- Slide that carries one fibre holder toward or away from the weld in a portable splicer. Two per tool, 10,000 a year.
- Datum: weld point; x outward along the fibre, y across, z up (mm).
- Runs ±2 mm about x = 30 on two 3 mm steel rods at y ±6.5, z −20, between fixed walls at x = 19 and x = 41. The walls may serve as end stops.
- A fixed plate from z −15 to −11 lies above the rods; its window is 19 × 25 mm, centred on x = 30.
- Holder sits at z = −8: M2 screws at (26.5, −5) and (33.5, 5), 2 mm dowels at (34, −5) and (26, 5).
- Drive: M3 screw at y 0, z −31, in a brass nut with a 5 mm body, 5 mm long. The screw's 8 mm hub fills x > 30.5.
- A spring, 4 mm outside, 21 mm free, 0.34 N/mm, pushes outward from the wall at x = 19, at z −20, against backlash.
- Load: 2 N fibre pull at z = 0.

- **One profile does it all.** Seen from the side, the part is a stem, a body and an arm. It is sawn 22 mm long from a 6061-T6 extrusion, and only the holes are machined, in one jig.
- **Body:** 18 mm long, so it meets the walls after exactly 2 mm each way. Both rod bores run its full length and are reamed to 3.04 mm. Pull and drive act 31 mm apart: at most 2 N × 31/18 = 3.4 N on each end of the bores, which greased rods carry easily.
- **Stem:** 14 mm long, which leaves 0.5 mm in the plate's window at each end of the stroke.
- **Arm:** 5 mm thick and at the inner end, because the screw's hub fills the outer part. The nut is pressed into it.
- **Spring hole:** 12 mm deep, so the spring is 14 mm long at mid stroke and gives 2.4 N.
- **Finish:** anodised with the bores plugged, to keep their size.

The part in CadQuery (millimetres):

```python
"""Carriage."""

import cadquery as cq

SIDES = (1, -1)
PIN_PRESS = 1.98
PITCH = {2: 0.4}
DECK = 94
DECK_T = 3
FIBRE_Z = 102
BED_TOP = DECK - DECK_T - FIBRE_Z
BED_T = 4
CHEEK = (15, 19)
STAY = (41, 44)
STAGE_X, FEED, FEED_Z, ROD_Y, ROD_Z, STAGE_TOP = 30, 2, -31, 6.5, -20, -8
HOLDER_SCREWS, HOLDER_DOWELS = [(-3.5, -5), (3.5, 5)], [(4, -5), (-4, 5)]

BED_UNDER = BED_TOP - BED_T
CARRIAGE_X = (CHEEK[1] + FEED, STAY[0] - FEED)
CARRIAGE_HALF = 11
ARM_T = 5
NUT_D = 5
CARRIAGE_SECTION = [(CARRIAGE_X[0], -36.5), (CARRIAGE_X[0] + ARM_T, -36.5), (CARRIAGE_X[0] + ARM_T, -24.5), (CARRIAGE_X[1], -24.5), (CARRIAGE_X[1], BED_UNDER - 0.5),
                    (STAGE_X + 7, BED_UNDER - 0.5), (STAGE_X + 7, STAGE_TOP), (STAGE_X - 7, STAGE_TOP), (STAGE_X - 7, BED_UNDER - 0.5), (CARRIAGE_X[0], BED_UNDER - 0.5)]
FEED_SPRING_SEAT = CARRIAGE_X[0] + 12

carriage = cq.Workplane("XZ").polyline(CARRIAGE_SECTION).close().extrude(CARRIAGE_HALF, both=True)

# Guide rod bores
carriage = (
    carriage.copyWorkplane(cq.Workplane("YZ", origin=(CARRIAGE_X[1], 0, 0)))
    .pushPoints([(t * ROD_Y, ROD_Z) for t in SIDES])
    .hole(3.04, 20)
)

# Feed spring pocket and feed nut bore
feed_side = cq.Workplane("YZ", origin=(CARRIAGE_X[0], 0, 0))
carriage = (
    carriage.copyWorkplane(feed_side)
    .center(0, ROD_Z)
    .circle(4.3 / 2)
    .cutBlind(FEED_SPRING_SEAT - CARRIAGE_X[0])
    .copyWorkplane(feed_side)
    .center(0, FEED_Z)
    .circle(NUT_D / 2)
    .cutBlind(ARM_T + 1.5)
)

# Holder screws (M2, tapped 5.5 deep) and dowels
stage = cq.Workplane("XY", origin=(STAGE_X, 0, STAGE_TOP))
carriage = (
    carriage.copyWorkplane(stage)
    .pushPoints(HOLDER_SCREWS)
    .cboreHole(2 - PITCH[2], 2, 5.5, 5.5 + 2 * PITCH[2])
    .copyWorkplane(stage)
    .pushPoints(HOLDER_DOWELS)
    .hole(PIN_PRESS, 5)
)

result = carriage
```
